On a ring core of 62 mm outside diameter, 32 mm bore and 50 mm height, this winding forms the choke of one solar tracker: 52 turns for 26 A of direct current with a 16 kHz ripple, at up to 1,100 V. It is potted in an earthed metal trough, where the rings stand at 82 mm pitch and the walls are 84 mm apart at the mouth and 80 mm at the floor; measured from the earthed plate that covers the mouth, the insulating pad under the ring lies 73 mm deep and the copper must stay at least 8 mm away. Both leads leave toward the plate, through a 58 mm hole centred on the ring, and at five chokes per inverter the yearly need is 100,000.

The core's bore decides the wire, since all 52 turns must pass through 32 mm. Enamelled round wire of 2.8 mm has 6.2 mm² and carries 26 / 6.2 = 4.2 A/mm². About 31 turns fit side by side in the bore, and the rest make a second layer. With 3.2 mm wire two layers hold at most 28 + 21 = 49 turns, and a third would be needed.

The two layers are allowed a build of 7 mm all round. The wound ring is then 76 mm across and 64 mm high, which leaves 6 mm to the next ring and 9 mm to the plate. An 18 mm eye stays open.

The first turn and the last have the whole choke's voltage between them, and a break must part them. A round hole of 5 mm in the front crown would not do, as the copper would close round it. The break is therefore a gap through all of the winding, 5 mm wide over the core and 3 mm in the bore, and the resin fills it. At 2.9 mm over the enamel, two layers then still hold 30 + 24 = 54 turns. Both layers must be built up together, from one side of the gap round to the other. Wound one after the other, the second would either cross the gap or bring the last turns back onto the first.

The leads leave on either side of the break, inside the plate's hole. From the middle of the crown, 24 mm from the ring's axis, their copper would pass the hole's edge at 29 - 24 - 1.4 = 3.6 mm, which misses the 8 mm by 4.4 mm. Each lead therefore leaves the crown 19 mm from the axis, which gives 29 - 19 - 1.4 = 8.6 mm. It also gets a silicone sleeve with a 1.4 mm wall, from the crown through the hole to its terminal. The resin's designer is asked to draw the resin into the gap and round both sleeves, which are 5.6 mm across, and the wiring's designer to start both leads at these places. The model shows the two layers as one body, and the leads without their sleeves.

A shuttle machine winds the wire through the closed ring, so the core needs no joint.

CAD program (build123d, mm):

```python
"""Boost winding. 52 turns of 2.8 mm enamelled wire, 26 A; the leads leave at the gap between the first turn and the last.

The gap parts the whole winding. The leads are drawn without their sleeves, and end just beyond the plate. The origin is the ring's centre, and z points to the plate, which lies at z = 41.
"""

from build123d import *

CUT = Mode.SUBTRACT
TOROID = (62, 32, 50)
TOROID_BUILD = 7
LEAD_GAP, BORE_GAP = 5, 3  # the gap's width over the core and in the bore
WIRE_D, LEAD_END = 2.8, 50
LEADS = [(-18.3, -5), (-18.3, 5)]  # 19 from the axis: the copper stays 8.6 from the edge of the plate's hole


def rectangles(width, height, radius=0, spots=((0, 0),), on=Plane.XY):
    with BuildSketch(on) as sketch:
        with Locations(*spots):
            if radius:
                RectangleRounded(width, height, radius)
            else:
                Rectangle(width, height)
    return sketch.sketch


def circles(diameter, spots=((0, 0),), on=Plane.XY):
    with BuildSketch(on) as sketch:
        with Locations(*spots):
            Circle(diameter / 2)
    return sketch.sketch


def toroid(build=0):
    outer, inner, height = TOROID
    with BuildPart() as body:
        revolve(rectangles((outer - inner) / 2 + 2 * build, height + 2 * build, 2 + build, [((outer + inner) / 4, 0)], Plane.XZ), Axis.Z)
    return body.part


TOROID_R = (TOROID[0] + TOROID[1]) / 4

with BuildPart() as winding:
    add(toroid(TOROID_BUILD))
    extrude(circles(WIRE_D, LEADS), LEAD_END)  # the core's room takes off what lies below the crown
    add(toroid(), mode=CUT)
    extrude(rectangles(TOROID[1], BORE_GAP, spots=[(-TOROID[1] / 2, 0)]), TOROID[2], both=True, mode=CUT)
    extrude(rectangles(TOROID[0], LEAD_GAP, spots=[(-2 * TOROID_R, 0)]), TOROID[2], both=True, mode=CUT)  # from the bore's wall outward

result = winding.part
```
